A desktop router's gantry runs front to back on a pair of guide rods, and this is one of them. It spans two aluminium end plates whose inner faces are 348 mm apart at the rods. Each plate has a round seat 12 mm across and 2 mm deep, with a 6.6 mm hole behind it through the remaining 6 mm. Ball bushings for a 12 mm shaft roll along the rod, and they carry up to 65 N at mid-span when the carriage stands over this side. The rod also ties the plates together, as the base has no side rails. It works in dry dust with a little grease, and 4,000 are needed a year.

Ball bushings need a hard, ground surface, so I buy hardened 12 mm shafting and work only its ends. An abrasive wheel cuts it, as the hard skin would blunt a toothed saw. The ends are then ground square and to length, chamfered by grinding too, and drilled and tapped in the softer core. The length is 352 mm: the 348 mm between the plates plus two seats of 2 mm. The rod's ends therefore set the distance between the plates when the screws are tightened.

Each end has an M6 thread 14 mm deep on the axis. An M6 x 20 screw with a 1.6 mm washer passes 6 mm of plate and engages 12.4 mm. Chamfers of 0.5 mm guide the rod into its seats and bushings.

Bending decides whether 12 mm is enough. With 65 N in the middle and a second moment of 1,018 mm⁴, the sag is 0.27 mm with free ends and a quarter of that with fixed ones. The stress is only 65 x 348 / 4 / 170 = 33 MPa. The sag is the price of a rod held only at its ends.

CAD program (build123d, mm):

```python
"""Y rod."""

from build123d import *

PITCH = {3: 0.5, 4: 0.7, 5: 0.8, 6: 1.0}
PLATE_T = 12
FRONT_Y = 8
REAR_Y = 378
INNER_BAND = 1
WEB_FACE = PLATE_T - INNER_BAND
ROD_D, ROD_SEAT, ROD_TAP, ROD_EDGE = 12, 2, 14, 0.5
Y_ROD_L = REAR_Y - FRONT_Y - 2 * WEB_FACE + 2 * ROD_SEAT
UP = (Align.CENTER, Align.CENTER, Align.MIN)
DOWN = (Align.CENTER, Align.CENTER, Align.MAX)
Z = Vector(0, 0, 1)


def facing(at, out, across=None):
    """A place whose z looks along out."""
    return Plane(origin=at, z_dir=out, x_dir=across).location


def bore(d, depth, lead_in=0.0):
    """A flat-bottomed hole, down from each current place."""
    Cylinder(d / 2, depth, align=DOWN, mode=Mode.SUBTRACT)
    if lead_in:
        Cone(d / 2, d / 2 + lead_in, lead_in, align=DOWN, mode=Mode.SUBTRACT)


def core_depth(m, depth):
    return depth + 2 * PITCH[m]


def tapped(m, depth):
    """A blind metric thread with its deeper core hole."""
    bore(m, depth)
    bore(m - PITCH[m], core_depth(m, depth))


d = ROD_D
length = Y_ROD_L
m = 6
depth = ROD_TAP
ends = 2

with BuildPart() as rod:
    Cylinder(d / 2, length, align=UP)
    chamfer(rod.edges().filter_by(GeomType.CIRCLE), ROD_EDGE)
    with Locations(*[facing((0, 0, 0), -Z), facing((0, 0, length), Z)][:ends]):
        tapped(m, depth)

result = rod.part
```
